Design the shaft that carries a drone's rotor in its motor. Heights are in mm along the axis, outward from the middle of the motor pod.

Two 6805 bearings (25 × 37 × 7) sit at 46 to 53 and 86 to 93. The rotor's hub has a 25 mm bore from 93 to 120, and must be fixed to the shaft for good. Inboard of the first bearing, a 250 N preload spring, 1.5 mm high at work, pushes on the inner ring and needs something to stand on. The housing's floor is at 38.

In some positions a still tube of 18 mm passes right through the shaft and must never touch it; allow 1 mm all round.

The rotor turns at up to 2,500 rpm and thrusts 220 N, outward on some motors and inward on others. Its driving torque does not pass through the shaft. Spray and dust reach it. 240,000 a year.

The still tube decides the bore: 21 mm leaves 1.5 mm round it, and a wall of 2 mm inside the bearings. With spray about and this many to make, I choose free-cutting stainless 303, turned from hollow bar in one chucking so that all diameters run true.

The journal is 24.98 mm and slides through both bearings, so no pressing force crosses their balls. A sliding fit alone would let the inner rings creep round the shaft and wear it, so retaining compound bonds them to the journal, and sets under the spring's preload. Beyond them the shaft grows to 25.04 mm for a press fit in the hub.

A head 28 mm across and 2 mm thick bears on the hub's outer face. It takes outward thrust without relying on the press fit.

At the inner end, a groove 23.9 mm across, from 43.2 to 44.5, takes a standard 25 mm circlip for the spring to stand on. The shaft ends at 41, 3 mm clear of the floor, with a lead-in chamfer.

CAD program (build123d, mm):

```python
"""Rotor shaft."""

from math import cos, radians, tan
from build123d import *

CUT = Mode.SUBTRACT
Z = Vector(0, 0, 1)
STATOR_H = 33
STATOR_Z = 60
SHAFT_D = 25
SHAFT_BORE = 21
SHAFT_Z = (41, 122)
CLIP_GROOVE, GROOVE_D = (43.2, 44.5), 23.9  # DIN 471; a wave spring above it preloads the bearings and takes up the stack's tolerance
BELL_HUB = 120


def rect(x0, x1, y0, y1):
    return [(x0, y0), (x1, y0), (x1, y1), (x0, y1)]


def outline(points, r=0, grow=0, z=0):
    """A polygon with rounded corners, moved outward by grow. A third number in a point is its own radius."""
    corners = [Vector(p[0], p[1], z) for p in points]
    hand = 1 if sum(a.cross(b).Z for a, b in zip(corners, corners[1:] + corners[:1])) > 0 else -1
    runs = []
    for k, p in enumerate(corners):
        a, b = (p - corners[k - 1]).normalized(), (corners[(k + 1) % len(corners)] - p).normalized()
        p += (a + b).cross(Z) * (hand * grow / (1 + a.dot(b)))
        radius, half = points[k][2] if len(points[k]) > 2 else r, radians(a.get_angle(b)) / 2
        if radius:
            radius = max(radius + grow * (1 if a.cross(b).Z * hand > 0 else -1), 0.3)
            runs.append((p - a * radius * tan(half), p + (b - a).normalized() * radius * (1 / cos(half) - 1), p + b * radius * tan(half)))
        else:
            runs.append((p,))
    edges = []
    for k, run in enumerate(runs):
        edges += [Edge.make_line(runs[k - 1][-1], run[0])] + ([Edge.make_three_point_arc(*run)] if len(run) > 1 else [])
    return Wire(edges)


class Turned(BasePartObject):
    """A profile of (radius, height) revolved about the plane's normal."""

    def __init__(self, profile, on=Plane.XY, mode=Mode.ADD):
        super().__init__(on * Solid.revolve(Plane.XZ * Face(outline(profile)), 360, Axis.Z), mode=mode)


class Ring(Turned):
    def __init__(self, outside, inside, z0, z1, on=Plane.XY, mode=Mode.ADD):
        super().__init__(rect(inside / 2, outside / 2, z0, z1), on, mode)


BASE_TOP = STATOR_Z + STATOR_H
SHAFT = [(SHAFT_D / 2 + r, z) for r, z in ((-0.5, SHAFT_Z[0]), (-0.01, SHAFT_Z[0] + 0.5), (-0.01, BASE_TOP + 1), (0.02, BASE_TOP + 2), (0.02, BELL_HUB), (1.5, BELL_HUB), (1.5, SHAFT_Z[1]))]

with BuildPart() as p:
    Turned([(SHAFT_BORE / 2, SHAFT_Z[0]), *SHAFT, (SHAFT_BORE / 2, SHAFT_Z[1])])
    Ring(30, GROOVE_D, *CLIP_GROOVE, mode=CUT)

result = p.part
```
